The cuff ties a flat metal frame on the outside of the left thigh to the leg. Datum: the knee axis and the frame's leg-side face.

The frame has M4 threads 24 mm to each side of its centre line, at heights 146 and 180. The padded leg is a cone of 58 mm radius at the knee, widening by 6 degrees a side. Its axis lies 82 mm inside the frame there and leans 6 degrees back and 1.5 inward going up. A 38 mm strap will run from the cuff's rear end round the inside of the thigh to its front.

Two M4 screw heads with 9 mm washers stand on the frame's leg side, 37 mm to front and rear at height 170. They slide 3 mm up and down, and a key must reach them. At the peak the leg pushes with about 150 N. Sweat, and five a year.

No two surfaces here are parallel: a leaning cone meets a flat plate. Sintering in PA12 gives that shape directly and needs no mould.

A band 4 mm thick and 70 mm high covers the leg's outside and rear, about 122 degrees. A solid pad fills the wedge between it and the frame. Four M4 screws go in from the leg's side, with their heads sunk and 4 mm of nylon under each.

The strap gets a 6.5 mm rung at each end, one beyond the band's rear edge and one on an anchor plate in front of the frame. If both share 150 N, each bends over its free 40 mm with 75 x 40 / 8 = 375 N mm, about 14 MPa.

A 10.4 x 17 mm pocket clears the front screw head through its travel. For the rear one a 5 mm slot in the band lets the key through. The front one is reached through its pocket, which is 11 mm deep and goes right through the anchor plate. That plate is 9 mm thick, but it leans and reaches 10 mm from the frame there: a 9 mm pocket would leave a skin of about 1 mm over the screw's socket.

The part in build123d (millimetres):

```python
"""Upper thigh cuff."""

import math
from build123d import *

THIGH_TILT = 6  # the thigh's axis leans so far behind its frame
CLEAR = {2.5: 2.9, 3: 3.4, 4: 4.5, 5: 5.5}  # clearance holes
GT3 = (3, 0.381, 0.89, 1.14, 1.65, 1.17, 0.87, 0.25)
MOTOR_TEETH = 19
UPPER_TEETH = 96
BELT_1_TEETH = 180
TENSION = 3  # travel of the motor each way
BASE_FEET = [(0, 36.5), (37, -10), (-37, -10)]
THIGH_CUFF_T = 4
STRAP_T = 1.2
STRAP_W = 38
RUNG_D, RUNG_OFF = 6.5, 9  # a strap's rung, and how far it stands beyond the band
THIGH_GAP = 82
THIGH_LEAN = 1.5
THIGH_CONE = (58, 6)
UPPER_BAND = ((116, 186), (248, 370))
UPPER_STRAP = (-70, 156)
UPPER_CUFF_SCREWS = [(x, y) for y in (146, 180) for x in (-24, 24)]
ANCHOR_T = 9
ANCHOR_EARS = (9, 6)
CORD_D = 3


def polar(r, angle, about=(0, 0)):
    return about[0] + r * math.cos(math.radians(angle)), about[1] + r * math.sin(math.radians(angle))


def course(stations, closed=False):
    """The way of a belt or strap round stations (x, y, radius; positive turns left), as stretches (start, heading, length, radius or 0)."""
    runs = []
    for (x1, y1, r1), (x2, y2, r2) in zip(stations, stations[1:] + stations[:1] * closed):
        far = math.hypot(x2 - x1, y2 - y1)
        a = math.atan2(y2 - y1, x2 - x1) - math.asin((r2 - r1) / far)
        runs.append(((x1 + r1 * math.sin(a), y1 - r1 * math.cos(a)), a, math.sqrt(far**2 - (r2 - r1) ** 2), 0))
    way = []
    for k, run in enumerate(runs):
        way.append(run)
        if closed or k + 1 < len(runs):
            r = stations[(k + 1) % len(stations)][2]
            turn = (runs[(k + 1) % len(runs)][1] - run[1]) * math.copysign(1, r) % math.tau
            way.append((along([run], run[2]), run[1], abs(r) * turn, r))
    return way


def along(way, s, right=0):
    """The point s along a way, and so far to its right."""
    for k, ((x, y), a, length, r) in enumerate(way):
        if s <= length or k == len(way) - 1:
            b = a + s / r if r else a
            x, y = (x + r * (math.sin(b) - math.sin(a)), y - r * (math.cos(b) - math.cos(a))) if r else (x + s * math.cos(a), y + s * math.sin(a))
            return x + right * math.sin(b), y - right * math.cos(b)
        s -= length


def length_of(way):
    return sum(stretch[2] for stretch in way)


def solved(error, low, high):
    for _ in range(50):
        middle = (low + high) / 2
        low, high = (middle, high) if error(middle) * error(low) > 0 else (low, middle)
    return low


def pitch_r(teeth, form):
    return teeth * form[0] / math.tau


def belt_1_way(motor_y):
    return course([(0, 0, pitch_r(UPPER_TEETH, GT3)), (0, motor_y, pitch_r(MOTOR_TEETH, GT3))], True)


MOTOR_Y = solved(lambda y: length_of(belt_1_way(y)) - BELT_1_TEETH * GT3[0], 150, 200)  # where the stock belt is tight


def broken(profile):
    """A profile of (r, z), where a third number is the chamfer of that corner."""
    points = []
    for k, (r, z, *size) in enumerate(profile):
        for other in (profile[k - 1], profile[(k + 1) % len(profile)]) if size else [None]:
            share = size[0] / math.hypot(other[0] - r, other[1] - z) if size else 0
            points.append((r + (other[0] - r) * share, z + (other[1] - z) * share) if size else (r, z))
    return points


def turned(profile):
    with BuildPart() as part:
        with BuildSketch(Plane.XZ):
            Polygon(*broken(profile), align=None)
        revolve(axis=Axis.Z)
    return part.part


def drills(places, d, top, depth, point=False, sink=0):
    """Holes down from the level top (up, if depth is negative), with the drill's point or a countersink of that diameter."""
    way = -math.copysign(1, depth)
    mouth = [(sink / 2, top), (d / 2, top + way * (sink - d) / 2)] if sink else [(d / 2, top)]
    one = turned([(0, top), *mouth, (d / 2, top - depth), (0, top - depth + way * 0.3 * d * point)])
    return [Pos(place) * one for place in places]


def block(x, y, z, r=0):
    with BuildPart() as part:
        with BuildSketch(Plane.XY.offset(min(z))):
            with Locations((sum(x) / 2, sum(y) / 2)):
                RectangleRounded(abs(x[1] - x[0]), abs(y[1] - y[0]), r) if r else Rectangle(abs(x[1] - x[0]), abs(y[1] - y[0]))
        extrude(amount=abs(z[1] - z[0]))
    return part.part


FEET = [(x, MOTOR_Y + y) for x, y in BASE_FEET]
TILTED = Rot(0, 0, -THIGH_TILT)
THIGH_AXIS = TILTED * Pos(0, 0, -THIGH_GAP) * Rot(-THIGH_LEAN, 0, 0)  # y up the thigh, z outward
THIGH_LIMB = THIGH_AXIS * Rot(-90, 0, 0)
RUNG_R = (RUNG_D + STRAP_T) / 2  # of a strap's middle, round a rung


def girth(cone, z):
    return cone[0] + z * math.tan(math.radians(cone[1]))


def band(cone, heights, start, arc, thick):
    """Part of a conical shell, from the padded leg's surface outward (inward, if thick is negative)."""
    ends = [(girth(cone, z), z) for z in heights]
    with BuildPart() as shell:
        with BuildSketch(Plane.XZ.rotated((0, 0, start))):
            Polygon(*ends, *[polar(thick, -cone[1], end) for end in ends[::-1]], align=None)
        revolve(axis=Axis.Z, revolution_arc=arc)
    return shell.part


def strap_r(cone, z):
    return girth(cone, z + STRAP_W / 2) + STRAP_T / 2


def rung_at(cone, z, angle):
    """Where the rung stands that a strap takes beyond the end of a band."""
    return polar(strap_r(cone, z) + RUNG_R + 0.5, angle)


def strap_eye(cone, z, end, way):
    """Two cheeks and a rung on the end of a band that stops at that angle; way is 1 if the band lies before it, else -1."""
    turn = way * math.degrees(RUNG_OFF / girth(cone, z))
    rung = rung_at(cone, z, end + turn)
    with BuildPart() as eye:
        for side in (-1, 1):
            low = z + side * (STRAP_W / 2 + 3) - 2
            with BuildSketch(Plane.XY.offset(low)):
                with BuildLine(mode=Mode.PRIVATE) as arm:
                    Line(rung, polar(girth(cone, low) + RUNG_D / 2 + 1.3, end - turn))
                SlotArc(arm.edge(), RUNG_D + 1)
            extrude(amount=4)
        with Locations((*rung, z)):
            Cylinder(RUNG_D / 2, STRAP_W + 4)
    return eye.part


def cuff(limb, cone, thick, heights, angles, pad, face, screws, m, eyes, cords=(), lugs=()):
    """A band round the limb, on a pad (x, y) that lies against the frame's face and takes its screws from inside."""
    with BuildPart() as leg:
        with BuildSketch(Plane.XZ):
            Polygon((0, -250), (girth(cone, -250) + 1, -250), (girth(cone, 250) + 1, 250), (0, 250), align=None)
        revolve(axis=Axis.Z)
    with BuildPart() as shell:
        add(band(cone, heights, angles[0], angles[1] - angles[0], thick))
        fillet(shell.edges().filter_by(lambda edge: edge.length < thick + 0.1), 5)
        for z, end, way in eyes:
            add(strap_eye(cone, z, end, way))
        for x, y, z in cords:
            with Locations((x, y, z)):
                Cylinder(CORD_D / 2 + 2, 5)
                Cylinder(CORD_D / 2 + 0.3, 5, mode=Mode.SUBTRACT)
    with BuildPart() as part:
        add(block(*pad, (face - 40, face), 4))
        add(limb * leg.part, mode=Mode.SUBTRACT)
        add([limb * shell.part, *lugs])
        add(drills(screws, CLEAR[m], face, CUFF_SEAT) + drills(screws, 2 * m + 0.4, face - CUFF_SEAT, 30), mode=Mode.SUBTRACT)
    return part.part


CUFF_SEAT = 4


def anchor_face(y):
    """How far an anchor's outer face lies from the thigh's axis; its lower end touches the frame."""
    return THIGH_GAP + (y - STRAP_W / 2 - 1 - max(ANCHOR_EARS)) * math.tan(math.radians(THIGH_LEAN))


def anchor(x, y, ear):
    """A plate beside the frame with two ears and a rung at x, y for the strap."""
    way, reach, face = math.copysign(1, x), STRAP_W / 2 + 1, anchor_face(y)
    with BuildPart() as lug:
        add(block((x - way * 17, x + way * 4), (y - reach - ear, y + reach + ear), (face - ANCHOR_T, face), 3.5))
        add(block((x - way * 7, x + way * 9), (y - reach, y + reach), (face - ANCHOR_T, face)), mode=Mode.SUBTRACT)
        with Locations((x, y, face - ANCHOR_T / 2)):
            Cylinder(RUNG_D / 2, 2 * reach + 2, rotation=(90, 0, 0))
    return THIGH_AXIS * lug.part


UPPER_EYE = (UPPER_STRAP[1], UPPER_BAND[1][1], 1)

with BuildPart() as part:
    add(cuff(THIGH_LIMB, THIGH_CONE, THIGH_CUFF_T, *UPPER_BAND, ((-30, 30), (120, 185)), 0, UPPER_CUFF_SCREWS, 4, [UPPER_EYE], lugs=[anchor(*UPPER_STRAP, ANCHOR_EARS[0]), block((-42, -26), (136, 185), (-ANCHOR_T, 0))]))
    add(block((FEET[2][0] - 5.2, FEET[2][0] + 5.2), (FEET[2][1] - 8.5, FEET[2][1] + 8.5), (-ANCHOR_T - 2, 0), 5), mode=Mode.SUBTRACT)  # clears a screw of the motor's base, right through the leaning anchor plate
    with BuildSketch():  # the key reaches the opposite screw through the band
        with Locations(FEET[1]):
            SlotCenterToCenter(2 * TENSION, 5, rotation=90)
    extrude(amount=-THIGH_GAP / 2, mode=Mode.SUBTRACT)

result = part.part
```
